- Holds the top or bottom edge of a door window from the outside; the pane is put in from the other side
- Length: it fits between two upright beads, 387 mm apart
- Pane: 5 mm glass in a rubber channel, 9 thick over all. The glass edge lies 5 mm from the door's cross rail, and the channel reaches 13 from it
- Depth: from the channel's face to the leaf's outer face are 15.5 mm
- Load: of a 250 N push on the pane, up to half on this piece
- In view, wiped with 70% isopropanol, so no sharp edges
- 960 a year

The glass must be held along its edge without hiding the view. A bead 12 wide covers 7 mm of glass and backs nearly all of the rubber, which shows 1 mm past it.

I take square tube of stainless 304, 12 x 12 with a 0.8 mm wall, and saw it to 387. Stock tube comes with rounded corners, here 1.5 mm, so nothing needs folding, and only the sawn ends need their edges broken, by 0.2 to 0.3 mm: a wiping hand can reach them where the corners of the upright beads round away. It sits 3.5 mm behind the leaf's outer face.

It is tacked to the cross rail, since the pane goes in from the other side and this bead never has to come off.

Suppose the tacks held only at its ends: 125 N spread over 387 mm gives 6.0 N m, and with a section modulus of 117 mm³ that is 52 MPa. Yield is 205, so a few small tacks are enough, and they distort the thin tube little.

The model, in OpenSCAD:

```openscad
// Short fixed bead.

$fn = 96;

WIDTH = 1720;
BOX = 250;
HALF = WIDTH / 2 - BOX;
LIGHT = 0.8;
SPACER_HEAD = 1;  // flat heads of the rivet nuts that keep door frames a taped joint off the boxes
FRAME_X = HALF - SPACER_HEAD;
FRAME_W = 50;
JAMB_X = FRAME_X - FRAME_W;
GAP = 4;
STILE = 70;
LEAF_W = JAMB_X - 2 * GAP;
WINDOW_W = LEAF_W - 2 * STILE;
BEAD = 12;
BEAD_R = 1.5;

module rounded_rectangle(width, depth, radius) {
    offset(r = radius)
        square([width - 2 * radius, depth - 2 * radius], center = true);
}

// Box tube along x, its outer side on y = 0 and its face on z = 0.
module tube(length, width, depth, wall, radius) {
    rotate([90, 0, 90])
        linear_extrude(height = length, center = true)
            translate([-width / 2, -depth / 2])
                difference() {
                    rounded_rectangle(width, depth, radius);
                    rounded_rectangle(width - 2 * wall, depth - 2 * wall, radius - wall);
                }
}

length = WINDOW_W - 2 * BEAD;

tube(length, BEAD, BEAD, LIGHT, BEAD_R);
```
